Two slit clamps, stacked face to face, form a hand-set joint on a surgical arm. One screw must tighten both clamps and lock the face teeth between them.

- Stack, from the screw head's seat: a 14 mm clamp with a 6.2 mm hole, a 1.2 mm gap at the teeth, then a second 14 mm clamp. Only the last 6.5 mm of that one is threaded, M6.
- Each clamp has a 1 mm slit across the screw that may close.
- The head stands on a face 14 mm wide.
- It is turned by a 4 x 35 mm hardened pin, pressed crosswise into the head and flush at one side. A thumb gives 45 N near the pin's end.
- Needed: about 1 kN of tension.
- Steam sterilised. Ten a year.

The thumb acts about 27 mm from the axis, so it gives 1.2 N m. With the usual factor of 0.2 an M6 thread turns that into 1.2 / (0.2 x 0.006) = 1 kN, only about 56 MPa in the core. Tempered 420 stainless has ample strength and withstands daily use.

The stack is 29.2 mm thick. I make the shank 29.5 mm long, so the whole tapped length is used and the tip stands out just 0.3 mm. The thread starts 19 mm below the head, and the tapped hole at 22.7 mm. Both slits can therefore close fully before the thread runs out.

The head is 12 mm across, within the clamp's face, and 8 mm high. That puts the pin's hole at mid-height with 2 mm of steel above and below. The hole is reamed 0.02 mm under size to grip the pin. The rest is plain turning, with a chamfered tip to find the thread.

The part in CadQuery (millimetres):

```python
"""Wrist screw."""

import cadquery as cq

GRIP_FIT = 0.02  # a seat for a pin or key is this much under size
CLAMP_W = 14
TOMMY_HEAD_D = 12
TOMMY_PIN_D = 4
TOMMY_PIN_DROP = 4
TEETH_RISE = 0.6
TEETH_GAP = 2 * TEETH_RISE
WRIST_GRIP = 2 * CLAMP_W + TEETH_GAP
TIP_OUT = 0.3
WRIST_HEAD_H = 8

length = WRIST_GRIP + TIP_OUT
head_h = WRIST_HEAD_H

shank = cq.Workplane("XY").circle(6 / 2).extrude(-length).faces("<Z").edges().chamfer(0.7)
head = cq.Workplane("XY").circle(TOMMY_HEAD_D / 2).extrude(head_h).edges("%CIRCLE").chamfer(0.5)
pin_hole = (
    cq.Workplane("YZ", origin=(0, 0, head_h - TOMMY_PIN_DROP))
    .circle((TOMMY_PIN_D - GRIP_FIT) / 2)
    .extrude(TOMMY_HEAD_D, both=True)
)

screw = head.union(shank).cut(pin_hole)

result = screw
```
